- Drives a cleaning robot up wet, upright glass.
- Datum: the glass under the middle wheel; X along the track, Y off the glass.
- Sprocket at (30, 22): 25.2 mm rim with 16 gaps, 2.7 mm wide, down to a radius of 10.65 mm.
- Idlers at (-30.4, 22) and (0, 16): 25.2 mm rims, each with a middle groove 6.6 mm wide at its floor, at a radius of 10.4 mm.
- Pull is carried by a supplied endless aramid belt, 12 x 0.4 mm and 209.5 mm long, which runs at 14 mm radius on the wheels.
- Side plates leave 14.5 mm of width; the hood leaves a radius of 16.8 mm round the end wheels.
- Loads: pressed on the glass with 27 N; 36 N of pull at the motor's peak.
- Needed: 40,000 a year.

Grip on wet glass calls for soft rubber, and the sprocket needs a pitch that does not stretch. So EPDM of 55 Shore A is compression moulded round the aramid belt. One edge of the belt stands out 0.3 mm for the mould to hold.

The track is 13 mm wide and 3.4 mm thick, from the wheels' rims to a 16 mm radius. On the middle wheel it just touches the glass. Inside are 38 cogs at 5.51 mm pitch, 6 mm wide and 1.8 mm high. They fit the sprocket's gaps with 0.17 mm a side and keep the track centred in the idlers' grooves, while smooth bands beside them carry the load.

About seven cogs are in mesh. If only two carried the 36 N, their shear would be 36 / (2 x 14 mm²) = 1.3 MPa. Cross grooves 0.8 mm deep, midway between the cogs, let the track bend and give water somewhere to go.

CAD program (build123d, mm):

```python
"""Track."""

import math
from build123d import *

SIDES = (1, -1)
DRAFT = 0.6
BELT_W = 13
BELT_R = 16
WHEEL_S = 30
WHEEL_H = 22
RIBS = 38
CROWN_R = (WHEEL_S**2 + WHEEL_H**2 - BELT_R**2) / (2 * (WHEEL_H - BELT_R))
CROWN_ANGLE = math.degrees(math.asin(WHEEL_S / (CROWN_R - BELT_R)))
CORD_R = 14
CORD_T = 0.4
WHEEL_R = 12.6
COG_D = 2.4
COG_H = 1.8
COG_W = 6


def link(a, b, d):
    with BuildSketch() as sketch:
        SlotCenterPoint((Vector(a) + Vector(b)) / 2, b, d)
    return sketch.sketch


def rise(sketch, z0, z1, draft=DRAFT, mode=Mode.ADD, on=Plane.XY):
    """Extrudes a sketch from z0 to z1, up or down; it narrows by the draft on the way."""
    faces, turn = (sketch.faces(), 0) if z1 > z0 else (sketch.mirror(Plane.XZ).faces(), 180)
    prism = extrude([f if f.normal_at().Z > 0 else -f for f in faces], amount=abs(z1 - z0), taper=draft, mode=Mode.PRIVATE)
    return add(on.offset(z0).location * Rot(turn, 0, 0) * prism, mode=mode)


def polar(r, angle):
    return (r * math.cos(math.radians(angle)), r * math.sin(math.radians(angle)))


def belt_loop(r):
    """The track's path at radius r round the end wheels: straight behind, arched toward the glass."""
    with BuildSketch() as loop:
        with BuildLine():
            feet = [Vector(sx * WHEEL_S, WHEEL_H) + Vector(polar(r, 270 + sx * CROWN_ANGLE)) for sx in SIDES]
            for sx, foot in zip(SIDES, feet):
                ThreePointArc(foot, (sx * (WHEEL_S + r), WHEEL_H), (sx * WHEEL_S, WHEEL_H + r))
            Line((WHEEL_S, WHEEL_H + r), (-WHEEL_S, WHEEL_H + r))
            ThreePointArc(feet[0], (0, BELT_R - r), feet[1])
        make_face()
    return loop.sketch


def belt_stations(shift):
    """One place a rib on the belt's cord line, x pointing outward, starting at the sprocket's far side."""
    legs = [((WHEEL_S, WHEEL_H), CORD_R, 0, 90), (None, 0, 90, 90), ((-WHEEL_S, WHEEL_H), CORD_R, 90, 270 - CROWN_ANGLE),
            ((0, CROWN_R), CROWN_R - BELT_R + CORD_R, 270 - CROWN_ANGLE, 270 + CROWN_ANGLE), ((WHEEL_S, WHEEL_H), CORD_R, 270 + CROWN_ANGLE, 360)]
    lengths = [r * math.radians(b - a) if centre else 2 * WHEEL_S for centre, r, a, b in legs]
    places = []
    for k in range(RIBS):
        run = (k + shift) * sum(lengths) / RIBS
        for (centre, r, a, b), length in zip(legs, lengths):
            if run < length:
                angle = a + (b - a) * run / length
                at = Vector(centre) + Vector(polar(r, angle)) if centre else Vector(WHEEL_S - run, WHEEL_H + CORD_R)
                places.append(Location(at, (0, 0, angle)))
                break
            run -= length
    return places


def make_track_cord():
    """Carries the pull, so that the rubber keeps its pitch. One edge stands out, for the mould to hold."""
    with BuildPart() as cord:
        rise(belt_loop(CORD_R + CORD_T / 2) - belt_loop(CORD_R - CORD_T / 2), -BELT_W / 2 - 0.3, BELT_W / 2 - 1.3, 0)
    return cord.part


groove = BELT_R - CORD_R
with BuildPart() as track:
    with BuildSketch():
        add(belt_loop(BELT_R))
        add(belt_loop(WHEEL_R), mode=Mode.SUBTRACT)
        with Locations(*belt_stations(0.5)):
            Polygon((groove - 0.8, -0.35), (groove + 0.2, -0.7), (groove + 0.2, 0.7), (groove - 0.8, 0.35), align=None, mode=Mode.SUBTRACT)
    extrude(amount=BELT_W / 2, both=True)
    # Cogs inside, between two smooth bands on which the idlers run
    with BuildSketch():
        with Locations(*[place * Pos(WHEEL_R - CORD_R, 0) for place in belt_stations(0)]):
            add(link((0, 0), (COG_D / 2 - COG_H, 0), COG_D - 0.04))
    extrude(amount=COG_W / 2, both=True)
    add(make_track_cord(), mode=Mode.SUBTRACT)

result = track.part
```
